Users lift the front door of a laboratory robot with one hand, from a notch in the door's lower edge. This part lines the notch from behind.

- Datum: the back face of the door's window frame, and the door's lower edge.
- The notch through window and frame is 304 mm wide and 24 mm high, with 10 mm upper corner radii. Together they are 8 mm thick.
- Fingers enter from the front and from below, where the housing is hollowed out to the same width. At the door's edge this hollow reaches 42 mm behind the frame. From there a sill, 2 mm below the door, runs on to 60 mm.
- The clear view through the window starts 42 mm above the lower edge; nothing may show in it.
- Room behind the frame: 70 mm.
- Worst pull: 50 N upward, anywhere along the grip.
- A 275 nm lamp works inside, so the notch must be closed to light.
- It is in sight, so no screw may show, and it is wiped with alcohol.
- Yearly need: 300.

A shallow tray, open at the front and at the bottom, gives the fingers a ledge to lift. It is cast in polyurethane and painted; 300 a year would not repay an injection tool.

A lip round the tray's lower edge closes the notch against the lamp. The tray's back ends 23 mm behind the frame and the hollow below reaches 42 mm, so without the lip a slot 19 mm deep and 304 mm wide would let UV-C out onto the user's hands. The lip is 3 mm thick and 324 mm wide, and reaches 52 mm behind the frame. It laps the housing by 10 mm behind the hollow and at both its sides, where the tray's walls alone would lap it by 3 mm.

The 2 mm gap under the lip stays, as along the rest of the door's edge, which laps the housing by only 8 mm. Light passes straight through 10 mm of it only within 11° of the sill. The lamp shines down from the ceiling, far steeper, so none of its direct light gets out; a little reflected light can.

The pocket repeats the notch's 304 × 24 mm outline, so there is no step under the fingers. It goes 20 mm behind the frame, which with the 8 mm of window and frame makes 28 mm of finger depth.

Walls, back and lip are 3 mm. Suppose 50 N acts at the very back of the upper wall, on 80 mm of its length and without help from the back: 50 × 17 / (80 × 3² / 6) = 7 MPa, low for this resin. Fingers in the hollow can also push up the lip, at most 42 mm behind the frame. That bends the upper wall with 50 × 39 / (80 × 3² / 6) = 16 MPa, against some 60 MPa that a rigid casting resin bears.

A 3 mm flange laps the frame by 10 mm round the notch. That gives about 3,600 mm² of bond, so 50 N shears it at 0.014 MPa. A push on the lip also tilts the flange, with 50 × 42 / (80 × 10² / 6) = 1.6 MPa at the edge of the bond, little for a structural adhesive. The flange ends 34 mm above the door's edge, below the clear view.

The model, in FreeCAD:

```python
"""Door grip. y points up and z to the front.

z = 0 is the window's front face, 8 mm before the frame's back face; y = 0 is 1 mm below the door's lower edge.
"""

import FreeCAD as App
import Part
from FreeCAD import Vector

SEAM = 2
LEDGE = 8
RECESS_W = 304
GRIP_H = 25


def slab(x, y, z):
    """A block between two x, two y and two z."""
    size = [abs(v[1] - v[0]) for v in (x, y, z)]
    return Part.makeBox(*size, Vector(min(x), min(y), min(z)))


def pad(size, r, low, high):
    """A block with round upright corners."""
    w, h = size
    block = slab((-w / 2, w / 2), (-h / 2, h / 2), (low, high))
    upright = [e for e in block.Edges if abs(e.Curve.Direction.z) > 0.9]
    return block.makeFillet(r, upright)


def keep_half(shape, side):
    """Keeps what lies above (1) or below (-1) the door's lower edge."""
    return shape.common(slab((-400, 400), (side * SEAM / 2, side * 500), (-100, 10)))


part = pad((RECESS_W + 20, 2 * GRIP_H + 20), 20, -LEDGE - 3, -LEDGE)
part = part.fuse(pad((RECESS_W + 6, 2 * GRIP_H + 6), 13, -31, -LEDGE))
# The lip laps the housing by 10 mm round the hollow, against the lamp's light
part = part.fuse(slab((-RECESS_W / 2 - 10, RECESS_W / 2 + 10), (0, SEAM / 2 + 3), (-LEDGE - 52, -LEDGE)))
part = part.cut(pad((RECESS_W, 2 * GRIP_H), 10, -28, 0))
part = keep_half(part, 1)

result = part.removeSplitter()
Part.show(result)
```
